- A display stand that holds a stunt scooter upright by its front wheel, in a shop or at home.
- Wheel: 110 mm across, 24 mm wide, with a rounded tyre. The flanks are flat from 40 to 44 mm radius.
- Fork legs lie either side of the wheel and reach 10 mm below its axle; keep clear of them.
- The rear wheel stays on the floor, 545 mm behind. The nose may rise by up to 30 mm.
- Weight: at most 36 N, the whole scooter. Light sideways nudges at the bar, about 800 mm up.
- The wheel drops in and lifts out by hand, with no catch.
- Flat floor, indoors; must not mark the wheel.
- 10,000 a year, one per scooter.

One injection moulding in glass-filled nylon (PA6-GF30) does the whole job, with nothing to assemble.

The wheel sits in a curved trough, 18 mm above the floor, that follows the tyre for about 45 mm fore and aft. It therefore can't roll out. The cheeks leave 0.2 mm on each side as far in as 43 mm radius, so they hold the edge of the flat flanks as well as the tyre. From there the mouth flares to 29.6 mm at 40.5 mm radius, to lead the wheel in. A wheel set down further aside can still perch on the ears at the trough's ends. These are 51 mm high, 12 mm below the fork's tips.

Four splayed legs spread the feet over about 131 x 135 mm against tipping; how hard a nudge they resist is to be tested. The legs are cored from below to walls of about 2.5 mm, with 1 degree of draft, so they cool evenly and leave the mould.

The part in FreeCAD (millimetres):

```python
"""Stand."""

import FreeCAD as App
import Part
from FreeCAD import Vector
from math import atan2, cos, pi, radians, sin, tan

stand_lift = 18
wheel_r, wheel_w = 55, 24
rim_r = 44
cheek_r, trough_wall, trough_half, trough_corner, trough_play = 40.5, 4, 15.5, 14, 0.2
lead_r, lead_half = 43, 14.8  # the slot's mouth is flared
ear, end_x, end_half, end_top, end_t, end_low, chevron = (34, 51), 47, 16.5, 41, 4, 11, 9
leg_root, leg_splay, stand_leg_w = (42, 12), 20, 9.5
stand_wall, mould_draft = 2.5, 1  # the legs are cored from below
leg_back = [(0, 50), (27, 17), (59, 6.5)]
leg_belly = [(2, 25), (20, 11.5), (37, 3)]
stand_axis = Vector(0, 0, stand_lift + wheel_r), Vector(0, 1, 0)
LEGS = [
    App.Placement(
        Vector(sx * leg_root[0], sy * leg_root[1], 0),
        App.Rotation(Vector(0, 0, 1), sy * (90 - sx * leg_splay)),
    )
    for sx in (1, -1)
    for sy in (1, -1)
]


def trough_slot():
    """The room for a 110 x 24 wheel, with a flared mouth that leads it in."""
    half = wheel_w / 2 + trough_play
    z = stand_axis[0].z
    wall = [(half, z - rim_r), (half, z - lead_r), (lead_half, z - cheek_r), (lead_half + 1, z)]
    points = [Vector(0, y, h) for y, h in wall + [(-y, h) for y, h in reversed(wall)]]
    floor = Part.Arc(points[-1], Vector(0, 0, stand_lift), points[0]).toShape()
    profile = Part.Wire([floor] + Part.makePolygon(points).Edges)
    return Part.Face(profile).revolve(*stand_axis, 360)


def rounded_plan(x, dx, dy, r, z):
    """A rounded rectangle at height z; its corner arcs are centred at x +- dx, +-dy."""
    arcs = [
        Part.makeCircle(r, Vector(x + sx * dx, sy * dy, z), Vector(0, 0, 1), start, start + 90)
        for sx, sy, start in ((1, 1, 0), (-1, 1, 90), (-1, -1, 180), (1, -1, 270))
    ]
    edges = []
    for i, arc in enumerate(arcs):
        edges += [Part.makeLine(arcs[i - 1].Vertexes[-1].Point, arc.Vertexes[0].Point), arc]
    return Part.Wire(edges)


def stand_leg(wall=0):
    """One leg along X; with a wall, the core that hollows it from below."""
    def points(pairs):
        return [Vector(s, -stand_leg_w, z) for s, z in pairs]

    back = [(s, z - 1.4 * wall) for s, z in leg_back]
    heel, toe = leg_belly[-1][0], leg_back[-1][0]
    side = [Part.Arc(*points(back)).toShape()]
    if wall:
        side += Part.makePolygon(points([back[2], (toe, -1), (back[0][0], -1), back[0]])).Edges
    else:
        side += Part.makePolygon(points([back[2], (toe, 0), (heel + 1, 0), leg_belly[2]])).Edges
        side.append(Part.Arc(*points(reversed(leg_belly))).toShape())
        side.append(Part.makeLine(*points([leg_belly[0], back[0]])))
    length = toe - 2 * wall if wall else 2 * toe
    x, r = toe - 0.5 - wall - length / 2, 4 - wall
    dx, dy = length / 2 - r, stand_leg_w / 2 - wall - r
    drafted = Part.makeLoft(
        [
            rounded_plan(x, dx, dy, r, -1),
            rounded_plan(x, dx, dy, r - ear[1] * tan(radians(mould_draft)), ear[1] - 1),
        ],
        True,
        True,
    )
    leg = Part.Face(Part.Wire(side)).extrude(Vector(0, 2 * stand_leg_w, 0)).common(drafted)
    if not wall:
        round_faces = [f for f in leg.Faces if isinstance(f.Surface, Part.Cylinder)]
        top = max(round_faces, key=lambda f: f.CenterOfMass.z)
        leg = leg.makeFillet(stand_wall, [e for e in top.Edges if e.CenterOfMass.x > 1])
    return leg


def end_outline():
    top = end_half - (ear[1] - end_low - chevron) * tan(radians(mould_draft))
    return [(0, end_low), (end_half, end_low + chevron), (top, ear[1]), (-top, ear[1]), (-end_half, end_low + chevron)]


def at_both_ends(profile):
    """An XZ profile extruded across the stand, and its mirror image."""
    wire = Part.makePolygon([Vector(x, -2 * trough_half, h) for x, h in profile + profile[:1]])
    solid = Part.Face(wire).extrude(Vector(0, 4 * trough_half, 0))
    return solid.fuse(solid.mirror(Vector(0, 0, 0), Vector(1, 0, 0)))


def trough_section():
    """The trough's section in the YZ plane, with its lower corners rounded."""
    z = stand_axis[0].z
    low = stand_lift - trough_wall
    lean = atan2(0.5, z - cheek_r - low)
    y = trough_half - 0.5 - trough_corner * tan((pi / 2 - lean) / 2)
    corner = [
        (y + trough_corner * cos(a), low + trough_corner + trough_corner * sin(a))
        for a in (-pi / 2, -(pi / 2 + lean) / 2, -lean)
    ]
    right = [Vector(0, s, h) for s, h in corner]
    left = [Vector(0, -s, h) for s, h in reversed(corner)]
    rim = [Vector(0, trough_half, z - cheek_r), Vector(0, -trough_half, z - cheek_r)]
    edges = [Part.Arc(*right).toShape()]
    edges += Part.makePolygon([right[2]] + rim + [left[0]]).Edges
    edges += [Part.Arc(*left).toShape(), Part.makeLine(left[2], right[0])]
    return Part.Face(Part.Wire(edges))


slot, leg, leg_core, outline = trough_slot(), stand_leg(), stand_leg(stand_wall), end_outline()
z = stand_axis[0].z

end_profiles = at_both_ends([
    (end_x + 2 - end_t + 1, end_low), (end_x + 2, end_low), (end_x - 1, ear[1]), ear,
    (ear[0] + 2.5, end_top - 2.5), (end_x - end_t, end_top - 3.5),
])
end_wire = Part.makePolygon([Vector(-2 * end_x, y, h) for y, h in outline + outline[:1]])
ends = Part.Face(end_wire).extrude(Vector(4 * end_x, 0, 0)).common(end_profiles)

room = Part.makeBox(2 * (end_x - 2), 4 * trough_half, ear[1], Vector(2 - end_x, -2 * trough_half, 0))
stand = trough_section().revolve(*stand_axis, 360).common(room).fuse(ends)
for place in LEGS:
    stand = stand.fuse(leg.transformed(place.toMatrix()))
for place in LEGS:
    stand = stand.cut(leg_core.transformed(place.toMatrix()))
stand = stand.cut(slot)

ear_slopes = at_both_ends([
    (ear[0] - 4, ear[1] + 3), (end_x + 4, end_top - 3), (end_x + 4, z), (ear[0] - 4, z),
])
stand = stand.cut(ear_slopes).removeSplitter()

result = stand
Part.show(result)
```
